A worm drives the lift of a crawler's camera and holds it when power is off. Take the plane through the wheel shaft's axis as zero, plus toward the motor. The bought bronze wheel has 40 teeth of module 1.5, is cut for a single-start right-hand worm of 18 mm pitch diameter, and lies 39.1 mm away. Angular contact bearings carry the worm: 10 × 26 × 8 from −42 to −34 mm, and 12 × 28 × 8 from 37.8 to 45.8. The motor's 8 mm shaft, with a flat, ends at 28 mm and gives 3 N m; thrust reaches 1.83 kN when the overload clutch slips. Worm and rear bearing go in from the motor's end through a 26.5 mm bore. The worm runs in grease; yearly need 200.

Thrust, sliding teeth and a motor shaft all meet in this piece, so I make worm, journals and coupling as one. It is turned and threaded from 42CrMo4. Only the thread is induction-hardened, to 52 HRC, because it rubs on bronze; the two bearing seats are ground.

The thread is 21 mm over its crests and 24 mm long, while the mesh needs about 19. The necks beside it are 14 mm, just under the thread's 14.25 mm root, so the tool runs out freely.

The bearing seats are 10.007 and 12.007 mm, a light press. Shoulders at −34 and 37.8 mm pass the thrust to the bearings in either direction.

The motor's shaft enters an 8 mm bore that ends at 27 mm, 1 mm past its tip, and leaves a 2 mm wall under the front bearing. A 20 mm collar from 26 to 36.5 mm gives an M4 set screw enough thread to bear on the flat. The whole worm passes the 26.5 mm bore.

CAD program (build123d, mm):

```python
"""Lift worm."""

import math
from build123d import *

LEAD_IN = 0.5
K5 = 0.007
BEARING = {  # bore, outside, width, inner ring
    "683": (3, 7, 3, 4.3), "688": (8, 16, 5, 10.6), "6002": (15, 32, 9, 20.4), "6801": (12, 21, 5, 14.9), "6901": (12, 24, 6, 15.8), "6904": (20, 37, 9, 25.2),
    "7000": (10, 26, 8, 15), "7001": (12, 28, 8, 17),  # angular contact
}
BACKLASH = 0.08
LIFT_MOTOR = (36, 39.5, 57, 14, 22, 2.5, 8, 25, 20, 28, 4, 3, 7)
WORM_Q = 12
LIFT_M = 1.5
LEAD_ANGLE = math.degrees(math.asin(1 / WORM_Q))
CRADLE_L = 92
WORM_SHIM = (20, 28, 0.2)
WORM_HUB = (20, 26, 36.5)
WORM_BEARINGS = (-42, CRADLE_L / 2 - BEARING["7001"][2] - WORM_SHIM[2])  # face to face
WORM_SCREW = 32
TOP = (Align.CENTER, Align.CENTER, Align.MAX)
RIGHT = (1, 0, 0)
UP = (0, 0, 1)


def facing(way, *points, x_dir=None):
    """Places at the points, each with its z axis along way."""
    x_dir = x_dir or (UP if way[2] == 0 else RIGHT)
    return [Plane(origin=point, x_dir=x_dir, z_dir=way).location for point in points]


def drill(places, d, depth):
    with Locations(*places):
        Cylinder(d / 2, depth, align=TOP, mode=Mode.SUBTRACT)


def half_section(*corners):
    """The section of a turned piece about z; a corner is (diameter, z) or (diameter, z, chamfer)."""
    points = []
    for k, corner in enumerate(corners):
        here = Vector(corner[0] / 2, corner[1])
        beside = [Vector(d / 2, z) for d, z, *_ in (corners[k - 1], corners[(k + 1) % len(corners)])]
        points += [here + (other - here).normalized() * corner[2] for other in beside] if len(corner) > 2 else [here]
    with BuildSketch(Plane.XZ) as section:
        Polygon(*points, align=None)
    return section.sketch


def worm_form(module):
    """Lead, root radius and width at the root of a worm's groove."""
    lead = math.pi * module / math.cos(math.radians(LEAD_ANGLE))
    return lead, module * (WORM_Q / 2 - 1.25), round(lead / 2 - 2.5 * module * math.tan(math.radians(20)) + BACKLASH * module, 2)


def cut_worm(module, start, end):
    """A right-hand thread whose groove passes +x at z = 0."""
    lead, root, floor = worm_form(module)
    over = 2.5 * module
    mouth = floor + 2 * over * math.tan(math.radians(20))
    with BuildSketch(Plane.XZ) as groove:
        Polygon((root, -floor / 2), (root + over, -mouth / 2), (root + over, mouth / 2), (root, floor / 2), align=None)
    turn = sweep(groove.sketch, Edge.make_helix(lead, lead, root), is_frenet=True, mode=Mode.PRIVATE)
    for k in range(math.floor(start / lead) - 1, math.ceil(end / lead) + 1):
        add(Pos(Z=k * lead) * turn, mode=Mode.SUBTRACT)


tip, neck, end, (hub, hub_start, hub_end) = LIFT_M * (WORM_Q + 2), 14, CRADLE_L / 2 - WORM_SHIM[2], WORM_HUB
(rear, front), small, large, shoulder = WORM_BEARINGS, BEARING["7000"][0] + K5, BEARING["7001"][0] + K5, WORM_BEARINGS[0] + BEARING["7000"][2]
with BuildPart() as worm:
    revolve(half_section(
        (0, rear), (small, rear, LEAD_IN), (small, shoulder), (neck, shoulder), (neck, -12), (tip, -12), (tip, 12), (neck, 12), (neck, hub_start), (hub, hub_start), (hub, hub_end, LEAD_IN),
        (16, hub_end), (16, front), (large, front), (large, end, LEAD_IN), (LIFT_MOTOR[6], end, 0.3), (LIFT_MOTOR[6], hub_start + 1), (0, hub_start + 1)))
    cut_worm(LIFT_M, -12, 12)
    drill(facing(RIGHT, (hub / 2, 0, WORM_SCREW)), 4, hub / 2)

result = worm.part
```
